Behind a charging socket for electric cars, seven metal contact sleeves must be kept from moving back when a plug is pushed in. This part holds them. Positions are in mm from the socket's axis, y up; depths count from the rear face of the socket body, which it lies against.

- **Five power sleeves** at (0, 0), (±16, 0) and (±8, -13.9). Each has a 9 mm shoulder at the face and a 7.6 mm tail with a flat on top, 3 from its axis. The tail ends 6 deep.
- **Two signal sleeves** at (±8, 11.2), with 5 mm shoulders and 2.8 mm tails.
- **Cable lugs:** 8.6 mm rings, 1 thick, with 4.4 mm necks, screwed to the power tails under 9 mm washers, with cables leaving upward. They must not swing against each other.
- **Two temperature probes,** 3 x 9, insulated and glued in, must sense the live sleeves.
- **Screws:** four of 3.5 mm, at (±25.7, 21.5) and (±30.4, -14.2).
- **Load:** 100 N over all sleeves.
- **Surroundings:** live parts at 400 V, air at about 85 °C.
- **Volume:** 100,000 a year.

Warm live metal bears on this part for years, so it is moulded in glass-filled, flame-retardant PBT, which insulates and stays stiff in the heat. Every feature points along the socket's axis, so a plain two-part mould makes it.

A 2.5 mm plate lies behind the sleeves' shoulders. Even if the five power sleeves take the whole 100 N, each presses with only 20 N. It bears on about 15 mm², so the pressure is near 1.3 MPa.

The five power holes are D-shaped with 0.25 mm of play. Their flats stop the sleeves from turning while the lug screws are tightened.

Around each power hole stands a U-shaped fence, 5 mm high and open at the top for the cable. It is 9.6 mm wide inside, so the lug's 8.6 mm ring and its 9 mm washer fit. The lug's 4.4 mm neck stands between the fence's arms, so the lug can turn only a little. The fence also reaches 0.5 mm past the lug's ring and parts it from the next pole.

Two bosses hold the probes at (±16, -9.2). Each lies about 9 mm from two live sleeves, so two probes watch all four.

The model, in build123d:

```python
"""Sleeve retainer. Its holes key the power sleeves, and its fences part the cable lugs and limit their turning.
Here z = 0 is the socket's rim: the socket body's rear face is at z = -39, and the fences point to -z."""

from math import cos, radians, sin
from build123d import *

CUT = Mode.SUBTRACT
DRAFT = 0.6
CLEAR = 4
WELL_R = 25.9
WELL_FLAT = 18.9
POWER = {"PE": (0, 0), "N": (16, 0), "L1": (-16, 0), "L2": (-8, -13.9), "L3": (8, -13.9)}
SIGNAL = {"CP": (8, 11.2), "PP": (-8, 11.2)}
POWER_SLEEVE = dict(tube=13.8, pin=6, d=8.2, bore=5.75, relief=6.2, slit=20, collar=11, seal=9, barrel=7.6, hole=(3.3, 8.5, 4, 7.2), flat=3)
SIGNAL_SLEEVE = dict(tube=9.3, pin=3, d=5, bore=2.85, relief=3.15, slit=16, collar=7.2, seal=5, barrel=2.8, hole=(1.1, 6), flat=0)
PLATE_BACK, RETAINER_BACK, FENCE_BACK, FENCE_W, FENCE_T = 39, 41.5, 46.5, 9.6, 1.5
SOCKET_SCREWS = [(s * 33.5 * cos(radians(a)), 33.5 * sin(radians(a))) for a in (40, -25) for s in (-1, 1)]
PROBES = [(-16, -9.2), (16, -9.2)]


def disc(d):
    with BuildSketch() as s:
        Circle(d / 2)
    return s.sketch


def rect(w, h, r=0):
    with BuildSketch() as s:
        RectangleRounded(w, h, r) if r else Rectangle(w, h)
    return s.sketch


def slot(w, length):
    with BuildSketch() as s:
        SlotOverall(length, w, rotation=90)
    return s.sketch


def dee(by, ears=0):
    """The outline of the Type 2 well, grown all round, with or without ears for the socket's screws."""
    with BuildSketch() as s:
        Circle(WELL_R + by)
        split(bisect_by=Plane.XZ.offset(-WELL_FLAT - by))
        fillet(s.vertices().group_by(Axis.Y)[-1], 3 + by)
        if ears:
            with Locations(SOCKET_SCREWS):
                Circle(ears)
    return s.sketch


def pad(sketch, start, end, at=((0, 0),), draft=DRAFT, on=Plane.XY, mode=Mode.ADD):
    """Extrudes the sketch from one height over a plane to another, narrowing by the draft, at each place."""
    solid = extrude(sketch, abs(end - start), dir=(0, 0, 1), taper=draft, mode=Mode.PRIVATE).solid()
    solid = solid if end > start else solid.mirror(Plane.XY)
    add([on.location * Pos(x, y, start) * solid for x, y in at], mode=mode)


def tail_section(size, play=0):
    with BuildSketch() as s:
        Circle(size["barrel"] / 2 + play)
        if size["flat"]:
            split(bisect_by=Plane.XZ.offset(-size["flat"] - play))
    return s.sketch


with BuildPart() as fence:
    pad(slot(FENCE_W + 2 * FENCE_T, 30 + 2 * FENCE_T), -RETAINER_BACK, -FENCE_BACK, [(0, 15 - FENCE_W / 2)])
    pad(slot(FENCE_W, 30), -FENCE_BACK, -RETAINER_BACK, [(0, 15 - FENCE_W / 2)], mode=CUT)
    pad(rect(20, 30), -FENCE_BACK, -RETAINER_BACK, [(0, 21.5)], mode=CUT)
with BuildPart() as p:
    pad(dee(3.8, ears=5), -PLATE_BACK, -RETAINER_BACK, draft=0)
    add([Pos(*spot) * fence.part for spot in POWER.values()])
    for size, spots in ((POWER_SLEEVE, POWER.values()), (SIGNAL_SLEEVE, SIGNAL.values())):
        pad(tail_section(size, 0.25), -RETAINER_BACK, -PLATE_BACK, spots, mode=CUT)
    pad(disc(7), -RETAINER_BACK, -FENCE_BACK, PROBES)
    pad(disc(3.2), -PLATE_BACK, -FENCE_BACK, PROBES, 0, mode=CUT)
    pad(disc(CLEAR), -PLATE_BACK, -RETAINER_BACK, SOCKET_SCREWS, 0, mode=CUT)

result = p.part
```
